A cross arm sticks out sideways from the top of a post on our carrier's right frame, and the corner below it needs bracing. Post and arm are both 31.75 mm square steel tube with a 2.1 mm wall, in one upright plane.

Measure from the post's inner face and from the steel deck on which it stands. The arm's underside is 338 mm above the deck. Stacked rods load the arm with up to 600 N, 284 mm from the post, bumps included. That is 170 N m at the corner, and I want less than 50 N m in any unsupported part of the arm.

Ballast plates are lifted on and off the deck from 35 mm behind the post's centre line, so stay within 25 mm of that line. The frame is welded and painted, and works in the rain. One a machine, 60 a year.

The arm needs support close to its load. A brace that reaches 233 mm from the post leaves a lever of 51 mm, so the free part of the arm beyond it sees 600 N x 51 mm, or 31 N m.

The bent tube alone also leaves the arm free over its first 143 mm, where it curves away, and there it misses the 50 N m. At the end of the bend the load's lever is 141 mm, so arm and brace share 85 N m. The arm is over three times as stiff as the brace and takes 65 N m or more, at least 15 too many. So a 3 mm steel gusset fills the corner on the tubes' centre line: 120 mm long against both post and arm, with its third edge cut to the bend's outer radius of 143 mm, and welded to all three tubes. At its tips the brace is less than 2 mm from arm and post, and the brace's own welds start there and close that gap. The arm then has no free part between the post and the brace's upper end, and its highest free moment is the 31 N m beyond.

I bend one round S235 tube, 25.4 mm with a 2.1 mm wall, through 90 degrees. It stands on the deck, lies against the post for about 195 mm, curves inward, and lies under the arm for its last 90 mm. A straight diagonal would need two mitred ends and would touch each member only there. This one has square-cut ends and can be welded along both members. The deck closes its foot, so rain that gets in at an open upper end stays there and rusts the tube from inside. A 25 mm disc of 1.5 mm steel therefore closes that end. It is welded on all round before the brace goes into the frame, and the weld is ground flush where the tube meets the arm.

The centre-line radius is 130 mm, about five diameters, which is gentle for this wall. The tube reaches 12.7 mm either side of the post's centre line, so the ballast plates pass behind it.

The model, in build123d:

```python
"""Bent brace, with its gusset and end cap. Origin: the middle of its foot, on the deck and 12.7 from the post's inner face; +x runs along the arm, away from the post."""

from build123d import *

X = Vector(1, 0, 0)
T1 = 1.52
T3 = 3.04
TUBE = 31.75
WALL = 2.1
CORNER = 3.5
PIPE = 25.4
CAP_D = 25
GUSSET = 120  # its length along post and arm
TOP = 920
KNEE_TOP = 528
KNEE_R = 130
DECK_RAIL_H = 19.05
DECK_Z = KNEE_TOP + DECK_RAIL_H
DECK_TOP = DECK_Z + T3
BENT_BRACE = [(0, 0, 0), (0, 0, TOP - TUBE - PIPE / 2 - DECK_TOP), (220, 0, TOP - TUBE - PIPE / 2 - DECK_TOP)]


def box_section(w, h, wall, plane):
    with BuildSketch(plane, mode=Mode.PRIVATE) as section:
        RectangleRounded(w, h, max(CORNER, wall + 1))
        RectangleRounded(w - 2 * wall, h - 2 * wall, max(CORNER - wall, 1), mode=Mode.SUBTRACT)
    return section.sketch


def ring(d, hole, plane=Plane.XY):
    with BuildSketch(plane, mode=Mode.PRIVATE) as section:
        Circle(d / 2)
        if hole:
            Circle(hole / 2, mode=Mode.SUBTRACT)
    return section.sketch


points = BENT_BRACE
radius = KNEE_R
d = PIPE
wall = WALL
square = False

with BuildPart() as bar:
    with BuildLine() as path:
        FilletPolyline(points, radius=radius)
    start = Plane(points[0], x_dir=X if square else None, z_dir=Vector(points[1]) - Vector(points[0]))
    sweep(box_section(d, d, wall, start) if square else ring(d, d - 2 * wall if wall else 0, start), path.wire())
    # The gusset fills the corner outside the bend; its curved edge is drawn 1 into the brace's wall, to stand for the weld
    with BuildSketch(Plane.XZ):
        with Locations((-d / 2, points[1][2] + d / 2)):
            Rectangle(GUSSET, GUSSET, align=(Align.MIN, Align.MAX))
        with Locations((radius, points[1][2] - radius)):
            Circle(radius + d / 2 - wall / 2, mode=Mode.SUBTRACT)
    extrude(amount=T3 / 2, both=True)
    # The cap keeps rain out of the upper end
    extrude(ring(CAP_D, 0, Plane(points[2], z_dir=X)), T1, dir=X)

result = bar.part
```
